One side of a welding robot's forearm has an open belt chamber. Design its lid. Coordinates are (back, up) in mm from the wrist axis.

The chamber's flat rim follows an R49 nose round the origin, then (105, -34), (205, -23), (238, -37), (322, -49), (391, -52), (391, 53) and (350, 92). Draft sets the rim's outer edge up to 1.7 mm inside these lines, and the chamber opens 7 mm inside them. M4 threads: (97, 53), (199, 65), (301, 78), (382, 32), (311, -38), (213, -18), (108, -26), (-24, 34), (-20, -36).

Two pulleys, 26 mm across, stand 10.2 mm out of the joint at (0, 0) and (246, 37), with a belt between them.

- Stand no more than 20 mm off the joint: the forearm enters narrow frames.
- Nothing may catch on the work, screw heads included.
- Sealed with liquid gasket against dust, yet removable for service without prising.
- Knocks and spatter, no working load.
- 400 a year.

The lid is a shallow dish about 440 mm long. Milling 400 a year from solid would turn most of the metal into chips, and bent sheet can't follow this rim. Sand-cast A356 needs one pattern and a shallow core; afterwards the joint is faced and the holes are drilled.

It stands 16 mm off the joint. The inside is 12 mm deep, so the pulleys have 1.8 mm of room and the outer wall is 4 mm. The sides lean in by 1.3° for the first 10 mm, enough for the casting to leave the sand, then slope inward to the outer face, which spares the work a square shoulder.

Each of the nine screws has a boss. Its head seats 5 mm from the joint, in an 8 mm counterbore 11 mm deep, so it lies 7 mm below the outer face and the screw stays short. The heads lie near the edge, and their tops are 9 mm from the joint. If the sides sloped in from 4 mm, the head at (382, 32) would stand about 2.6 mm proud and others less, and could catch on the work. The slope therefore starts at 10 mm: every head lies at least 1 mm below the surface round it, and the outermost counterbore has 1.6 mm of metal outside it. Snagging is still to be tested, above all at the rear end, where the first 10 mm stand up as a step. Liquid gasket sticks, so two M3 threads near the nose let screws push the lid off. The holes that lead to them are 3.4 mm wide, since 5 mm would leave only 0.5 mm of metal outside, and 11 mm deep, so that no roof is left over them. About 2.5 mm parts these holes from the chamber, and 1 mm the threads at the joint.

The part in CadQuery (millimetres):

```python
"""Near cover. x runs back and z up from the wrist axis; the joint lies at y = -82, and the lid stands out toward -y."""

import math
import cadquery as cq

Z = cq.Vector(0, 0, 1)


class Round(tuple):
    """A circle (x, y, r) that an outline wraps."""


CLEARANCE = {3: 3.4, 4: 4.5}
HEAD = {4: 7}
STOCK = 3
NOSE_R, NEAR_SEAM, COVER_DEPTH, COVER_WALL = 48, -82, 16, 4
FOREARM_FRONT = [(350, 92, 12), Round((0, 0, NOSE_R + 1)), (105, -34, 300), (205, -23, 40), (238, -37, 80), (322, -49, 200)]
COVER_RIM = [*FOREARM_FRONT, (391, -52, 8), (391, 53, 12)]
COVER_FACE = [(328, 78, 6), Round((0, 0, 38)), (105, -26, 300), (205, -16, 40), (238, -26, 80), (305, -43, 100), (355, -46, 5), (368, 33, 6)]
CHAMBER_WALL = 7
COVER_SCREWS = [(97, 53), (199, 65), (301, 78), (382, 32), (311, -38), (213, -18), (108, -26)]
NEAR_COVER_HOLES = [*COVER_SCREWS, (-24, 34), (-20, -36)]
JACK_THREADS = [(-35, 27), (-31, -31.5)]  # to push the cover off its gasket


def side(y):
    """Sketch in x and z; it looks toward -y."""
    return cq.Workplane("XZ", origin=(0, y, 0))


def outline(y, corners, inset=0):
    """A wire at y through corners (x, z, radius) and round Rounds, drawn in by inset."""
    wrap = [c[2] if isinstance(c, Round) else 0 for c in corners]
    spots, ways, turns = [cq.Vector(*c[:2]) for c in corners], [], []
    for k in range(len(corners)):
        run = spots[k] - spots[k - 1]
        heading = math.atan2(run.y, run.x) + math.asin((wrap[k - 1] - wrap[k]) / run.Length)
        ways.append(cq.Vector(math.cos(heading), math.sin(heading)))
    for corner, spot, r, a, b in zip(corners, spots, wrap, ways, [*ways[1:], ways[0]]):
        if r:
            turns.append((spot + a.cross(Z) * (r - inset), spot + b.cross(Z) * (r - inset)))
            continue
        angle = math.atan2(a.cross(b).z, a.dot(b))
        spot = spot - (a + b).cross(Z) * (inset / (1 + a.dot(b)))
        reach = max(corner[2] - inset * math.copysign(1, angle), min(corner[2], 3)) * math.tan(abs(angle) / 2)
        turns.append((spot - a * reach, spot + b * reach))
    path = side(y).moveTo(turns[-1][1].x, turns[-1][1].y)
    for start, stop in turns:
        path = path.lineTo(start.x, start.y).tangentArcPoint((stop.x, stop.y), relative=False)
    return path.close().val()


def loft(*wires):
    return cq.Workplane(obj=cq.Solid.makeLoft(list(wires), True))


cover_form = loft(
    outline(NEAR_SEAM + STOCK, COVER_RIM, 1.5),
    outline(NEAR_SEAM - 10, COVER_RIM, 1.8),  # the slope starts above the screw heads
    outline(NEAR_SEAM - COVER_DEPTH, COVER_FACE),
)

bosses = (
    cq.Workplane("ZX", origin=(0, NEAR_SEAM - COVER_DEPTH, 0))
    .pushPoints([(z, x) for x, z in NEAR_COVER_HOLES])
    .circle(7)
    .extrude(COVER_DEPTH + 6, taper=2)
)
cover_room = loft(
    outline(NEAR_SEAM + STOCK + 1, COVER_RIM, CHAMBER_WALL),
    outline(NEAR_SEAM - 2, COVER_RIM, CHAMBER_WALL + 0.5),
    outline(NEAR_SEAM - COVER_DEPTH + COVER_WALL, COVER_FACE, 3),
).cut(bosses)

beyond_seam = cq.Workplane("XY").box(600, 20, 400).translate((170, NEAR_SEAM + 10, 0))
cover = cover_form.cut(cover_room).cut(beyond_seam)

top = side(NEAR_SEAM - COVER_DEPTH)
cover = (
    cover.copyWorkplane(top)
    .pushPoints(NEAR_COVER_HOLES)
    .cboreHole(CLEARANCE[4], HEAD[4] + 1, COVER_DEPTH - 5)
)
cover = (
    cover.copyWorkplane(top)
    .pushPoints(JACK_THREADS)
    .cboreHole(3, CLEARANCE[3], COVER_DEPTH - 5)
)

result = cover
```
